The block carries 7 kg along two shafts, driven with 124 N by a magnet cartridge that surrounds a fixed tube. Datum: bed z = 0, tube axis x = 0, block's middle y = 0.

- Cartridge: 32.5 mm across, 46.8 mm long, on the tube at z = 21.5, with a 32.8 x 1.6 mm washer at each end. It floats 0.25 mm a side with 0.6 mm of end play.
- Shafts: x = ±26, z = 13, in four bushes 15.04 mm outside and 12 mm long.
- Stops: x = 26, z = 29, at both ends, meeting hard pads 7.025 mm across and 6 mm long.
- Load: face at z = 40, four M5 at x = ±25, y = ±15.
- Switch magnet: 3.2 x 5.2 x 20 mm, lengthwise at x = 32.75, z = 25.

A rail stands at x = 37.5. End faces must be 60 mm apart to give the stroke. 5,000 a year.

All the main features run lengthwise, so I saw the block from a 6063-T6 extrusion. The section includes a 3.5 x 5.5 mm void on each side; the right one takes the switch magnet, and a 4 mm side hole feeds its glue.

A 33 mm bore gives the cartridge its float. Circlip grooves 3.5 mm in from each face leave 50.6 mm between the clips, so cartridge and washers have 0.6 mm of play. The bore leaves 2 mm under the load face, and 1.15 mm over the grooves. That is the thinnest metal, fixed by the heights of tube and face.

The bushes press into 15 mm bores from both ends, which spreads them as far apart as 60 mm allows. These bores and the large one are finished in one set-up, so the block runs without binding.

The pads have 7 mm seats. The block is 72 mm wide, 1.5 mm clear of the rail, and its belly clears the bed by 1.5 mm. It is anodised.

The part in CadQuery (millimetres):

```python
"""Slide block."""

from math import radians, tan
import cadquery as cq

BLOCK_L = 60
TUBE_Z = 21.5
SHAFT_X, SHAFT_Z = 26, 13
STOP_Z = 29
LEAD_IN = 0.5
EDGE = 0.3
DRILL_POINT = 140
TAP_DRILL = {3: 2.5, 4: 3.3, 5: 4.2, 6: 5, 8: 7}
MOUTH = 0.2
BLOCK_W, BLOCK_TOP, BEVEL = 72, 40, 6
CHANNEL_IN, CHANNEL_OUT, CHANNEL_DEPTH = 6, 16.5, 1
BELLY_R, LOBE_Z, LOBE_X, ARCH_Z, ARCH_X = 20, 2, 21.5, 4.5, 18.5
LOBE_R, ARCH_R = 6, 4
VOID_X, VOID_Z, VOID_W, VOID_H, VOID_R = 32.75, 25, 3.5, 5.5, 0.5
BLOCK_BORE = 33
CLIP_GROOVE_D, CLIP_GROOVE_W, CLIP_INSET = 34.7, 1.3, 3.5  # DIN 472, 33 x 1.2
LOAD_THREAD, LOAD_ACROSS, LOAD_ALONG = 5, 50, 30  # four M5 x 0.8 for the load
LOAD_TAP_DEPTH, LOAD_DRILL_DEPTH = 8, 10.5
BUSH_D = 15
PAD_D = 7
PAD_L = 6
PAD_DRILL_D, PAD_REAM_DEPTH = 6.8, 5.5
GLUE_HOLE_D = 4


def point_length(d):
    return d / 2 / tan(radians(DRILL_POINT / 2))


def drilled(d, depth):
    """A blind hole that ends in the drill's point."""
    return (
        cq.Workplane("XZ")
        .polyline([(0, 0), (d / 2, 0), (d / 2, -depth), (0, -depth - point_length(d))])
        .close()
        .revolve(360, (0, 0), (0, 1))
        .val()
    )


def block_body():
    """The extruded section of the slide block in (x, z), with the two voids for the switch magnet."""
    side = BLOCK_W / 2
    half = [
        (CHANNEL_IN, BLOCK_TOP), (CHANNEL_IN + CHANNEL_DEPTH, BLOCK_TOP - CHANNEL_DEPTH),
        (CHANNEL_OUT - CHANNEL_DEPTH, BLOCK_TOP - CHANNEL_DEPTH), (CHANNEL_OUT, BLOCK_TOP),
        (side - BEVEL, BLOCK_TOP), (side, BLOCK_TOP - BEVEL), (side, LOBE_Z),
        (LOBE_X, LOBE_Z), (ARCH_X, ARCH_Z),
    ]
    belly = (
        cq.Workplane("XZ")
        .moveTo(-BELLY_R, TUBE_Z)
        .threePointArc((0, TUBE_Z - BELLY_R), (BELLY_R, TUBE_Z))
        .close()
        .extrude(BLOCK_L / 2, both=True)
    )
    voids = (
        cq.Workplane("XZ")
        .pushPoints([(-VOID_X, VOID_Z), (VOID_X, VOID_Z)])
        .rect(VOID_W, VOID_H)
        .extrude(BLOCK_L / 2, both=True)
        .edges("|Y")
        .fillet(VOID_R)
    )
    return (
        cq.Workplane("XZ")
        .polyline(half + [(-x, z) for x, z in reversed(half)])
        .close()
        .extrude(BLOCK_L / 2, both=True)
        .union(belly)
        .edges("|Y")
        .filter(lambda e: e.Center().z < SHAFT_Z and abs(e.Center().x) > LOBE_X + 1)
        .fillet(LOBE_R)
        .edges("|Y")
        .filter(lambda e: e.Center().z < SHAFT_Z and 1 < abs(e.Center().x) < LOBE_X + 1)
        .fillet(ARCH_R)
        .cut(voids)
    )


block = block_body()

for end in (-1, 1):
    # local x runs along -end * X, local y along Z
    face = cq.Workplane(cq.Plane((0, end * BLOCK_L / 2, 0), (-end, 0, 0), (0, end, 0)))
    clip_groove = (
        face.workplane(offset=-CLIP_INSET)
        .center(0, TUBE_Z)
        .circle(CLIP_GROOVE_D / 2)
        .extrude(-CLIP_GROOVE_W)
    )
    block = (
        block.copyWorkplane(face)
        .pushPoints([(0, TUBE_Z)])
        .cskHole(BLOCK_BORE, BLOCK_BORE + 2 * LEAD_IN, 90)
        .pushPoints([(-SHAFT_X, SHAFT_Z), (SHAFT_X, SHAFT_Z)])
        .cskHole(BUSH_D, BUSH_D + 2 * EDGE, 90)
        .pushPoints([(-end * SHAFT_X, STOP_Z)])
        .cskHole(PAD_D, PAD_D + 2 * EDGE, 90, PAD_REAM_DEPTH)
        .pushPoints([(-end * SHAFT_X, STOP_Z)])
        .hole(PAD_DRILL_D, PAD_L)
        .cut(clip_groove)
    )

# threads with a chamfered mouth, and the tap drill's holes under them
tap_drill = drilled(TAP_DRILL[LOAD_THREAD], LOAD_DRILL_DEPTH)
block = (
    block.copyWorkplane(cq.Workplane("XY", origin=(0, 0, BLOCK_TOP)))
    .rarray(LOAD_ACROSS, LOAD_ALONG, 2, 2)
    .cskHole(LOAD_THREAD, LOAD_THREAD + 2 * MOUTH, 90, LOAD_TAP_DEPTH)
    .rarray(LOAD_ACROSS, LOAD_ALONG, 2, 2)
    .cutEach(lambda loc: tap_drill.moved(loc))
)

block = (
    block.copyWorkplane(cq.Workplane("YZ", origin=(BLOCK_W / 2, 0, VOID_Z)))
    .pushPoints([(0, 0)])
    .hole(GLUE_HOLE_D, BLOCK_W / 2 - VOID_X)
)

result = block
```
